Wanted: a permanent pivot for a small locking disc on a padlock lug, 4,000 a year, for indoor switchgear.

Measure from the lug's outer face. The lug is 1.5 mm steel with a 3.2 mm hole. Outside it come a wave washer (bore 4.3 mm, working in a gap of 0.7 mm) and then the disc, 1.5 mm thick with a 4.2 mm bore. The disc must turn by hand through 180 degrees and stay where it is left.

Behind the lug, a moving knob passes as close as 1.2 mm from the sheet's inner face and must not touch. A forced padlock can load the disc with 100 N across the pivot. Nobody should be able to take it off with a screwdriver.

The disc needs a set amount of room, however hard the pivot is fastened. So the rivet has a shoulder, 4 mm across and 2.2 mm long, that bears on the lug: 0.7 mm for the wave washer plus 1.5 mm for the disc. The washer's pressure then stays the same on every lug. A head 6.5 mm across and 1.2 mm high keeps the disc on.

A 3 mm shank passes through the sheet and is staked behind it to 4.2 mm across. The staked end stands only 0.6 mm proud, which leaves the knob 0.6 mm; a nut would foul it.

The disc's 100 N acts 1.45 mm from the lug and bends the shank with 145 / 2.65 = 55 MPa. Soft C10C carries that and stakes without cracking. It is turned from bar and zinc plated.

The part in build123d (millimetres):

```python
"""Disc rivet. The padlock disc turns on its shoulder; as staked."""

from build123d import *

LIGHT_T = 1.5
M3 = 3
M4 = 4
EDGE_BREAK = 0.2
DISC_RIVET_HEAD = (6.5, 1.2)
DISC_GAP = 0.7
DISC_SHOULDER = (M4, DISC_GAP + LIGHT_T)
STUD_SET = (4.2, 0.6)


def patch(u, v, radius=0):
    """A rectangle over the spans u and v."""
    with BuildSketch() as sketch:
        with Locations((sum(u) / 2, sum(v) / 2)):
            Rectangle(abs(u[1] - u[0]), abs(v[1] - v[0]))
        if radius:
            fillet(sketch.vertices(), radius)
    return sketch.sketch


def turned(*steps):
    """A round piece about z from steps (diameter, from, to)."""
    with BuildPart() as piece:
        with BuildSketch(Plane.XZ):
            for d, low, high in steps:
                add(patch((0, d / 2), (low, high)))
        revolve(axis=Axis.Z)
    return piece.part


end = STUD_SET
shoulder = DISC_SHOULDER
head = DISC_RIVET_HEAD

with BuildPart() as rivet:
    add(turned((end[0], -LIGHT_T - end[1], -LIGHT_T), (M3, -LIGHT_T, 0), (shoulder[0], 0, shoulder[1]),
               (head[0], shoulder[1], shoulder[1] + head[1])))
    chamfer(rivet.faces().sort_by(Axis.Z)[0].edges(), EDGE_BREAK)
    chamfer(rivet.edges().filter_by(GeomType.CIRCLE).group_by(SortBy.RADIUS)[-1].sort_by(Axis.Z)[0], EDGE_BREAK)

result = rivet.part
```
